Each end of a mirror trough needs a wall that hides the back of a white end housing and reflects UV-C. The trough is 0.5 mm polished stainless: a 49 mm floor, with wings that rise from it at 62° to a height of 60 mm. Taking the cut end of floor and wings as datum, the housing's back stops 0.2 mm inside it, and the trough's lips run on 2 mm past it, from 57 mm either side of the middle outward. The space behind the wings is free, and there are 30 mm free beyond the trough's end. The top edge is within reach of hands that change the tube. The wall must also be bonded to the trough for earth. Two per fixture make 40,000 a year.

The wall repeats the trough's section: a trapezoid 49 mm wide at the foot and about 112 at the top, in the same 0.5 mm polished 430 stainless, so that it matches and spot welds to the wings. The welds also make the earth bond.

A lap 12 mm wide is folded back behind each wing, where it is out of sight and leaves room for the electrodes. It starts 4 mm up from the foot and is 56 mm long. It thus stops short of the top edge too, and the folds do not meet at the corners.

The top edge has a 3.5 mm hem, folded down on the outside, so that a hand meets a round fold and not a cut edge. The hem brings the top to 60 mm, level with the trough. At 40,000 a year a progressive die trims, hems and folds it.

The model, in CadQuery:

```python
"""End plate, lying flat: y runs up from the back of the trough's floor, and z into the trough from the flat wall's outer face, 1 mm outside the trough's cut end."""

from math import cos, radians, sin, tan
import cadquery as cq

T, R = 0.5, 0.5  # thickness and inside radius
DEPTH = 60
FLOOR_W = 49
WING_ANGLE = 62
HEM = 3.5  # the hems stand open by two thicknesses
wing = radians(WING_ANGLE)
FLANGE, FLANGE_FROM, FLANGE_L = 12, 4, 56  # an end plate's lap behind each wing
END_H = DEPTH - R - T
END_FOOT = FLOOR_W / 2 + R * tan(wing / 2) - T / tan(wing)
END_TOP = END_FOOT + END_H / tan(wing)

along = cq.Vector(cos(wing), sin(wing), 0)
lap = cq.Plane(
    origin=cq.Vector(END_FOOT, 0, 0) + along * FLANGE_FROM,
    xDir=(sin(wing), -cos(wing), 0),
    normal=along * -1,
)

plate = (
    cq.Workplane("XY")
    .polyline([(-END_FOOT, 0), (END_FOOT, 0), (END_TOP, END_H), (-END_TOP, END_H)])
    .close()
    .extrude(T)
)

flange = (
    cq.Workplane(lap)
    .moveTo(-1, 0)
    .lineTo(0, 0)
    .tangentArcPoint((R + T, R + T), relative=False)
    .lineTo(R + T, R + T + FLANGE)
    .lineTo(R, R + T + FLANGE)
    .lineTo(R, R + T)
    .tangentArcPoint((0, T), relative=False)
    .lineTo(-1, T)
    .close()
    .extrude(-FLANGE_L)
)

hem = (
    cq.Workplane("YZ")
    .moveTo(END_H - 1, 0)
    .lineTo(END_H, 0)
    .tangentArcPoint((END_H, -2 * R), relative=False)
    .lineTo(END_H - HEM, -2 * R)
    .lineTo(END_H - HEM, -2 * R - T)
    .lineTo(END_H, -2 * R - T)
    .tangentArcPoint((END_H, T), relative=False)
    .lineTo(END_H - 1, T)
    .close()
    .extrude(END_TOP, both=True)
)

result = plate.union(flange).union(flange.mirror("YZ")).union(hem)
```
